The arms of a spraying drone end in an open tube under each motor. Something must close that end and take the first knock from a post or a trailer's side. Datum: the tube's axis, directly below the motor's axis; x outward, z up, in mm.

- Tube: 45 outside, 42 bore, ending at x = 40.
- A motor bracket round the tube ends in a flat face at x = 44.
- An M5 bolt crosses the tube level at x = 23 and clamps the bracket. It may also hold this part.
- The motor above is 144 across, and the heads of the balancing screws in its turning bell reach 73.2 from its axis. The bracket's top plate starts at z = 46; stay below it.
- Knocks from ahead and from the side, spray drift, sun.
- It should be cheap to replace: 20,000 a year, plus spares.

In a knock from straight ahead it must be struck before the motor, whose rim is at x = 72 and whose screw heads pass at 73.2, so the cap reaches x = 74, 0.8 mm ahead of them. It covers the bracket's end from z = -35 to 41, below the top plate, with rounded corners that glance off.

Glass-filled nylon, moulded, is tough and cheap at this volume. The cap is a 2.5 mm shell, open toward the bracket, so it draws straight off its core along the arm.

A hollow square spigot fixes it in the tube. It is 32.5 mm across with rounded corners, so only the corners come near the 42 mm bore, and its draft costs no fit over a full circle. It reaches in to x = 14, 9 mm beyond the bolt. The bolt that clamps the bracket passes through a drilled 5.5 mm hole, so no fastener is added.

The spigot's walls run on through the shell to its front. A knock from ahead thus goes along them and doesn't only dent the skin.

CAD program (FreeCAD, mm):

```python
"""Tip guard. Its spigot goes into the tube, where the outer bolt holds it."""

import math
import FreeCAD as App
import Part
from FreeCAD import Vector

PIN_DRAFT = 0.6  # bores, ribs and seats
COVE = 1.2  # inside corners of mouldings
CLEAR = {2: 2.4, 3: 3.4, 4: 4.5, 5: 5.5, 6: 6.6}
Y = Vector(0, 1, 0)
Z = Vector(0, 0, 1)
BRACKET_END = 44
EAR_X, EAR_BOLT = -5, 28
TIP_BOLT_X = [EAR_X - EAR_BOLT, EAR_X + EAR_BOLT]
GUARD_END, GUARD_FOOT, GUARD_TOP = 74, -35, 41


def figure(corners):
    """The face of a polygon."""
    return Part.Face(Part.makePolygon(corners + corners[:1]))


def panel(x, w, r):
    """The outline of a rounded square in the plane at x."""
    h = w / 2
    c = h - r
    m = c + r * math.sqrt(0.5)

    def at(y, z):
        return Vector(x, y, z)

    return Part.Wire([
        Part.LineSegment(at(-c, -h), at(c, -h)).toShape(),
        Part.Arc(at(c, -h), at(m, -m), at(h, -c)).toShape(),
        Part.LineSegment(at(h, -c), at(h, c)).toShape(),
        Part.Arc(at(h, c), at(m, m), at(c, h)).toShape(),
        Part.LineSegment(at(c, h), at(-c, h)).toShape(),
        Part.Arc(at(-c, h), at(-m, m), at(-h, c)).toShape(),
        Part.LineSegment(at(-h, c), at(-h, -c)).toShape(),
        Part.Arc(at(-h, -c), at(-m, -m), at(-c, -h)).toShape(),
    ])


def tapered(x, w, r, length, taper):
    """A rounded square bar along X from x; it narrows if taper is positive."""
    d = length * math.tan(math.radians(taper))
    return Part.makeLoft([panel(x, w, r), panel(x + length, w - 2 * d, r - d)], True, True)


def coved(cell, radius=COVE):
    """A cell of the room in the moulding, rounded at its closed end."""
    edges = []
    for e in cell.Edges:
        c = e.CenterOfMass
        if c.x > 65 and 10 < max(abs(c.y), abs(c.z)) < 18:
            edges.append(e)
    return cell.makeFillet(radius, edges)


def drill(part, bores):
    """Cuts drilled holes."""
    for at, along, d, depth in bores:
        part = part.cut(Part.makeCylinder(d / 2, depth + 0.5, at - along * 0.5, along))
    return part


GUARD_BORES = [(Vector(TIP_BOLT_X[1], -16.5, 0), Y, CLEAR[5], 34)]  # at, along, d, depth


def guard_body(inset):
    half, end = 27 - inset, GUARD_END - inset
    plan = figure([
        Vector(BRACKET_END, -half, -60),
        Vector(end, 1 - half, -60),
        Vector(end, half - 1, -60),
        Vector(BRACKET_END, half, -60),
    ]).extrude(Z * 120)
    corners = [e for e in plan.Edges if all(abs(v.X - end) < 0.01 for v in e.Vertexes) and e.Length > 100]
    plan = plan.makeFillet(18 - inset, corners)
    side = figure([
        Vector(BRACKET_END, -40, GUARD_FOOT + inset),
        Vector(90, -40, GUARD_FOOT + 1 + inset),
        Vector(90, -40, GUARD_TOP - 1 - inset),
        Vector(BRACKET_END, -40, GUARD_TOP - inset),
    ]).extrude(Y * 80)
    body = plan.common(side).Solids[0]
    edges = [e for e in body.Edges if e.CenterOfMass.x > BRACKET_END + 1 and abs(e.CenterOfMass.z - 11) > 20]
    return body.makeFillet(5.5 - inset, edges)


def guard_moulding():
    inside, spigot_end = guard_body(2.5), TIP_BOLT_X[1] - 9
    around = inside.cut(tapered(spigot_end, 32.5, 6, GUARD_END, -PIN_DRAFT)).Solids[0]
    core = inside.common(tapered(spigot_end, 28.5, 4, GUARD_END, PIN_DRAFT)).Solids[0]
    part = guard_body(0).cut(coved(around)).cut(coved(core))
    length = BRACKET_END - spigot_end
    spigot = tapered(spigot_end, 32.5, 6, length, -PIN_DRAFT)
    spigot = spigot.cut(tapered(spigot_end, 28.5, 4, length, PIN_DRAFT))
    return part.fuse(spigot).removeSplitter()


result = drill(guard_moulding(), GUARD_BORES)
Part.show(result)
```
